A small vane pump and an oil valve are cut into the outer face of a vacuum pump's iron end plate. This part closes them. Datum: shaft axis on that face, y up.

- Openings to close: pump bore 28.1 diameter at (0, −2); channels 6 wide along x 20 from y 3 to −71, and along x −20 from y 3 to 52; valve cylinder 9 diameter at (0, 52), with a slot up to a 7 mm hole at (0, 77).
- The pump's blade has 0.15 mm of end play under this part.
- The valve's piston stops against this part, and its spring rests there.
- Tapped M5 holes at (±29, 48) and (±29, −22).
- It holds a press-in strainer, 18 diameter × 3, at (20, −71), the oil's only way in.
- Keep clear of 13 mm screw heads at (±48, 48) and (±48, −41), the tank floor at y −86 and a boss 10 mm off the face around (0, −77).
- Oil at about 0.4 bar, 75 °C. Yearly: 3,000.

What matters is one flat, hard face: it bounds the blade's 0.15 mm of end play and stops the piston. A cast iron plate, ground on that side, gives it, and matches the end plate in growth. Sand casting gives the outline, with draft from a parting line at half thickness.

The plate is 8 mm thick, which leaves 2 mm to the boss. Pressure is no burden: 0.04 MPa on the 28 mm bore is only 25 N, shared by four M5 screws. There is no gasket, which would alter the blade's gap, and oil that seeps out falls back into the tank.

The outline follows the openings. It rises to y 87 over the spill hole, is 70 wide across the pump, which clears the tie heads by more than 6, and sends one leg down to −83.5 over the suction channel. In this leg a 14 mm hole passes the oil, with an 18 × 3 seat from outside that holds the strainer flush.

CAD program (build123d, mm):

```python
"""Oil pump cover. Stops the oil piston and seats its spring; the spill's slot vents the room behind the piston."""

from build123d import *

Z = Vector(0, 0, 1)
CLEAR_M5 = 5.5
PUMP_COVER_T = 8
TROUGH_HOLE_Y = 77
STRAINER, STRAINER_D, STRAINER_T, STRAINER_HOLE_D = (20, -71), 18, 3, 14
PICK_UP = [(35, -83.5, 8), (5, -83.5, 8)]  # lower corners of the leg that reaches down to the sump's floor
PUMP_COVER_SCREWS = [(x, y) for x in (-29, 29) for y in (-22, 48)]
SPILL = (0, TROUGH_HOLE_Y)


def at(points, z):
    return [(x, y, z) for x, y in points]


def outline(*corners):
    """A face from corners (x, y) or (x, y, radius)."""
    turn = sum(a[0] * b[1] - a[1] * b[0] for a, b in zip(corners, corners[1:] + corners[:1]))
    with BuildSketch() as sketch:
        Polygon(*[c[:2] for c in corners[::1 if turn > 0 else -1]], align=None)
        for r in sorted({c[2] for c in corners if len(c) > 2}):
            fillet([v for v in sketch.vertices() if any(c[2:] == (r,) and abs(v.X - c[0]) + abs(v.Y - c[1]) < 1e-4 for c in corners)], r)
    return sketch.face()


def mirrored(corners):
    return [(-x, *rest) for x, *rest in reversed(corners)]


def cut(*solids):
    add(list(solids), mode=Mode.SUBTRACT)


def holes(mouths, out, d, depth):
    cut(*[Solid.make_cylinder(d / 2, depth, Plane(mouth, z_dir=-out)) for mouth in mouths])


def pump_cover_section():
    x = PICK_UP[0][0]
    top = [(12, SPILL[1] + 10, 8), (x, 56, 10)]
    return outline(*top, *PICK_UP, (PICK_UP[1][0], -32, 6), (-x, -32, 8), *mirrored(top))


def iron_block(section, length, stock=0):
    """A sand casting parted at half its length, with stock on both faces."""
    with BuildPart() as block:
        extrude(section, length / 2 + stock, dir=Z)
        draft(block.faces().filter_by(Axis.Z, reverse=True), Plane.XY, 1)
        mirror(about=Plane.XY)
    return Pos(Z=length / 2) * block.part


with BuildPart() as cover:
    add(iron_block(pump_cover_section(), PUMP_COVER_T))
    for points, d, depth in ((PUMP_COVER_SCREWS, CLEAR_M5, PUMP_COVER_T), ([STRAINER], STRAINER_HOLE_D, PUMP_COVER_T), ([STRAINER], STRAINER_D, STRAINER_T)):
        holes(at(points, PUMP_COVER_T), Z, d, depth)

result = cover.part
```
